A dispensing machine's cabinet stands on a welded steel base. This member crosses the base from front to rear at floor level.

- It is welded between two faces 1307 mm apart.
- Its top lies level with the surrounding frame, 80 mm above the ground, and carries a 1.5 mm floor sheet welded on later.
- Nothing may hang lower than 20 mm above the ground.
- In two of the three places a 50 mm square post is welded on top, its middle 303.5 mm from one end. It may press down with 900 N.
- In the third place, along one side of the base, a castor plate is welded on top at each end. The castor under it, rated for 250 kg, has its middle 58.5 mm from the member's end and 83.5 mm to one side of its centre line.
- All three places take the same piece.
- Both ends are closed by welding; the base is then powder coated.
- 360 a year.

The member is a short beam, welded at both ends, with one off-centre load or, in the third place, a castor near each end. Square tube in S235 suits it: it welds to flat faces without fittings, and the post lands on its full width.

I take 50 × 50 × 2.5 mm, as wide as the post. Even with ends free to turn, the load bends it by 900 × 303.5 × 1003.5 / 1307 = 210 N·m. With a section modulus of about 6,800 mm³ that is 31 MPa, far below the 235 MPa yield. In the third place a castor at its full 2,450 N, with no help from the frame beside it, bends the tube by 2,450 × 58.5 = 143 N·m and twists it by 2,450 × 83.5 = 205 N·m. That is 21 MPa in bending and 18 MPa in shear, which is harmless too. Its underside stays 30 mm above the ground.

It is sawn square to 1307 mm. The only other feature is a 4 mm hole in the middle of the top wall. The second end weld would otherwise seal hot air inside, which blows through the molten bead.

The model, in CadQuery:

```python
"""Floor tube."""

import cadquery as cq

DEPTH = 1410
SKIN = 1.5
TUBE, TUBE_WALL = 50, 2.5  # base frame
INNER = SKIN + TUBE
CROSS_LENGTH = DEPTH - 2 * INNER
VENT_D = 4  # lets the air out of a tube as it is welded shut


def rounded_bar(size, radius):
    return cq.Workplane("XY").box(size, CROSS_LENGTH, size).edges("|Y").fillet(radius)


tube = (
    rounded_bar(TUBE, 2 * TUBE_WALL)
    .cut(rounded_bar(TUBE - 2 * TUBE_WALL, TUBE_WALL))
    .faces(">Z")
    .workplane(origin=(0, 0, 0))
    .hole(VENT_D, TUBE_WALL)
)

result = tube
```
